- Closes the front of the box that guides a gantry's lifting ram, and holds the fixed end of a cable chain.
- Datum: the ram's centre line and the bridge's mid-height.
- It joins the front edges of two aluminium side plates, 16 mm thick, centred 92 mm left and right, from -110 to +315 in height.
- The ram's top passes 5 mm behind these edges, so nothing may reach inward.
- Chain end, outside: two M6 screws, 44 mm apart, at height 234.
- In an emergency stop the ram's guides push about 9 kN sideways at height -45, and 7 kN back at +135. Half reaches the front. Hitting an end stop can bring five times as much.
- It rides on the carriage, so weight counts.
- 60 a year.

Without a front, the two side plates are only fixed along their back edges and would lean when the ram pushes sideways. This plate turns them into a closed box.

Half of each push reaches the front: 4.5 kN at -45 and 3.5 kN back at +135. Five M6 screws a side, 95 mm apart, have their middle at height 100. About it the two pushes turn the plate with 4.5 x 0.145 + 3.5 x 0.035 = 0.78 kN m. The rows, 184 mm apart, hold this with 0.78 / 0.184 = 4.2 kN up and down, or 0.84 kN a screw. Each row also takes half the turning sideways, which puts 0.39 x 0.19 / (2 x (0.19² + 0.095²)) = 0.82 kN on its end screws. Together that is about 1.2 kN. Clamping with about 9 kN, a screw holds 9 x 0.15 = 1.35 kN by friction: enough, with little to spare. An end-stop hit can overcome that; an end screw then bears about 5.9 kN in shear, where an M6 of class 8.8 breaks at about 9.6 kN.

The plate is 200 x 425 mm, flush with the box all round, and 12 mm thick. That depth sinks the screw heads 6.5 mm and still leaves 5.5 mm under them. It also leaves depth enough for the chain's two M6 threads. The inner face stays flat for the passing ram.

6061-T6 keeps it under 3 kg. It is milled on both faces, so that it pulls the side plates square.

CAD program (build123d, mm):

```python
"""Front plate, lying on its inner face: x runs across from the ram's centre line, y is the height from the bridge's mid-height, z points out of the box."""

import math
from types import SimpleNamespace as Sizes
from build123d import *

PITCH = {4: 0.7, 5: 0.8, 6: 1, 8: 1.25, 10: 1.5, 12: 1.75, 16: 2}
CORE = {4: 3.3, 5: 4.2, 6: 5, 8: 6.8, 10: 8.5, 12: 10.2, 16: 14}
CLEAR = {4: 4.5, 5: 5.5, 6: 6.6, 8: 9, 10: 11, 12: 13.5, 16: 18}
SINK = {6: (11, 6.5), 8: (15, 9), 10: (18, 11)}  # counterbore: diameter, depth


def grid(x, y, about=(0, 0)):
    """The four corners of a rectangle x by y."""
    return [(about[0] + i * x / 2, about[1] + j * y / 2) for i, j in ((-1, -1), (1, -1), (1, 1), (-1, 1))]


def row(pitch, count, about=0):
    return [about + pitch * (k - (count - 1) / 2) for k in range(count)]


TUBE_D = 120
BASE_T = 20
COLUMN_L = 1470
CAP_T = 15
PAD_T = 20
COLUMN_TOP = BASE_T + COLUMN_L
RUNWAY_TOP = COLUMN_TOP + CAP_T + PAD_T + TUBE_D
RAIL_30 = Sizes(w=28, h=26, screw=8, pitch=80, sink=(14, 12), corner=1, kg_m=4.5,  # ISO 12090 size 30, high square block
                block=(60, 97, 45), body=70, clear=6, holes=grid(40, 40), thread=10, grams=880)
RAIL_SEAT = 16
PLATE_T = 20  # saddles and carriage plate
PLATE_SEAT = RAIL_SEAT + RAIL_30.block[2]  # above the tube's face
BRIDGE_H = 220
FOOT_T = 20
BRIDGE_Z = RUNWAY_TOP + PLATE_SEAT + PLATE_T + FOOT_T + BRIDGE_H / 2
BOX_BOTTOM = -110
TOWER_TOP = 315
BOX_W = 200
SIDE_T = 16
FRONT_T = 12
SIDE_AT = (BOX_W - SIDE_T) / 2
FRONT_SCREWS = row(95, 5, 100)
FRONT_HOLES = [(side * SIDE_AT, z) for side in (-1, 1) for z in FRONT_SCREWS]
RAM_L = 995  # its top stands out of the box, to keep the rack in mesh until the lower buffers are spent
TOOL_Z = 1190
TOOL_T = 25
RAM_FOOT_T = 20
RAM_Z = TOOL_Z + TOOL_T + RAM_FOOT_T
RAM_CAP_T = 12
CHAIN_PITCH = 75
CHAIN_END = 60
CHAIN_SCREW_AT = 20
CHAIN_SCREWS = row(44, 2)


def chain_sizes(radius, links, resting, fixed, moving, bases, rise=0):
    """resting: links counted with the fixed end; fixed, moving: where the two ends lie along the runs;
    bases: 1 where an end is screwed by its inner face, -1 by its outer, 0 by angle feet; rise: of the moving end over the bend."""
    bend = (links * CHAIN_PITCH - math.pi * radius + fixed + moving) / 2 + CHAIN_END
    return Sizes(radius=radius, links=links, resting=resting, fixed=fixed, moving=moving, bend=bend, bases=bases, rise=rise)


Z_CHAIN = chain_sizes(75, 13, 2, 2070, RAM_Z + RAM_L + RAM_CAP_T, (1, 0))
FRONT_CHAIN_HOLES = [(s, Z_CHAIN.fixed + CHAIN_SCREW_AT - BRIDGE_Z) for s in CHAIN_SCREWS]
UP = (Align.CENTER, Align.CENTER, Align.MIN)


def level(z, points):
    return Locations(*[(x, y, z) for x, y in points])


def tapped(size, depth=None):
    Hole(size / 2, depth)
    if depth:
        Hole(CORE[size] / 2, depth + 3 * PITCH[size])


def counterbored(size):
    CounterBoreHole(CLEAR[size] / 2, SINK[size][0] / 2, SINK[size][1])


with BuildPart() as plate:
    with Locations((0, (BOX_BOTTOM + TOWER_TOP) / 2)):
        Box(BOX_W, TOWER_TOP - BOX_BOTTOM, FRONT_T, align=UP)
    with level(FRONT_T, FRONT_HOLES):
        counterbored(6)
    with level(FRONT_T, FRONT_CHAIN_HOLES):
        tapped(6)

result = plate.part
```
